The fixed contact of each pole in a 125 A, 415 V circuit breaker needs a facing that resists arcs and does not weld to its partner.
- It is brazed to a flat copper strap, 16 mm wide. Its centre is 3.25 mm from the end of a bend in the strap.
- Its partner on the moving arm is silvered tungsten-copper, 5.5 mm square and 1.5 mm thick. When closed, the arm's underside is 3 mm above the strap.
- The lowest steel plate of the arc chute begins 2.2 mm above the strap.
- The contact force is 11.5 N. The arm can follow 2.7 mm of wear.
- It must last 8,000 operations and break 25 kA.
- We need 600,000 a year.

Silver-tin oxide carries current well, and its oxide grains hinder welding, the more so against an unlike partner of tungsten-copper. The oxide does not alloy with silver in a melt, so the tip is pressed from powder and sintered.

It is a plain block, 5.5 × 5.5 × 1.5 mm. The square matches its partner, so the whole faces can share the wear. At 125 A over 30 mm² they carry about 4 A/mm². One edge stays 0.5 mm clear of the strap's bend, so the braze joint is flat throughout.

The 1.5 mm thickness fills what the partner leaves under the closed arm, and stays 0.7 mm below the first arc plate. Even if the tip wore right through, the arm's 2.7 mm of travel would still follow it.

The upright corners have a 0.6 mm radius, because sharp corners in a pressing die crack and leave weak edges. Both faces are alike and silver plated, because braze hardly wets the oxide, so the tip can be brazed either way up.

CAD program (CadQuery, mm):

```python
"""Contact tip."""

import cadquery as cq

TIP_T = 1.5

result = (
    cq.Workplane("XY")
    .rect(5.5, 5.5)
    .extrude(TIP_T)
    .edges("|Z")
    .fillet(0.6)
)
```
